Each end of a crawler's magnet row slides up and down in a 14 mm wide slot that is open at the foot of an 8 mm thick aluminium leg, 45 mm wide. Once the row is in, the slot's mouth must be closed, so that the row can't drop out with its lift undone (about 25 N at each end) and the leg's two prongs are tied together while obstacles push the row sideways with up to 325 N at each end. The leg's foot has two M4 threads, 7.5 and 37 mm from its inner edge, and stands 33.5 mm above the steel in sea water; 120 a year.

A flat strap across the foot does both jobs, and two screws let the row out again for service. It is 45 mm long, flush with the leg's edges, and 12 mm wide, so it covers the 8 mm leg with 2 mm over on each side.

At 4 mm thick it takes little of the 33.5 mm below the leg: 29.5 mm remain, and 25.5 mm under the screw heads. The row's 25 N across 29.5 mm between the screws bends it with 25 x 29.5 / 4 = 184 N mm, or 6 MPa. The clamped joints pass the sideways push from one prong to the other.

The two 4.5 mm holes aren't symmetrical, because the slot isn't in the middle of the leg; turned round, the same strap fits the legs at the crawler's other end. It is laser-cut from 316 sheet with its holes, and needs no further machining or coating.

The part in build123d (millimetres):

```python
"""Stop strap, drawn about the middle of its lower face: the leg's inner edge is at x = -22.5, its foot at z = 4.

FRAME_X, LEG_X and STRAP_SCREWS_X are measured from the crawler's middle.
"""

from build123d import *

CLEAR = {3: 3.4, 4: 4.5, 5: 5.5, 6: 6.6, 8: 9, 10: 11}  # ISO 273
FRAME_X = 195
LEG_X = 150
STRAP_SCREWS_X = (157.5, 187)
STRAP_X, STRAP_SIZE = (LEG_X + FRAME_X) / 2, (FRAME_X - LEG_X, 12, 4)

with BuildPart() as strap:
    with BuildSketch():
        RectangleRounded(*STRAP_SIZE[:2], 1)
        with Locations(*[(x - STRAP_X, 0) for x in STRAP_SCREWS_X]):
            Circle(CLEAR[4] / 2, mode=Mode.SUBTRACT)
    extrude(amount=STRAP_SIZE[2])

result = strap.part
```
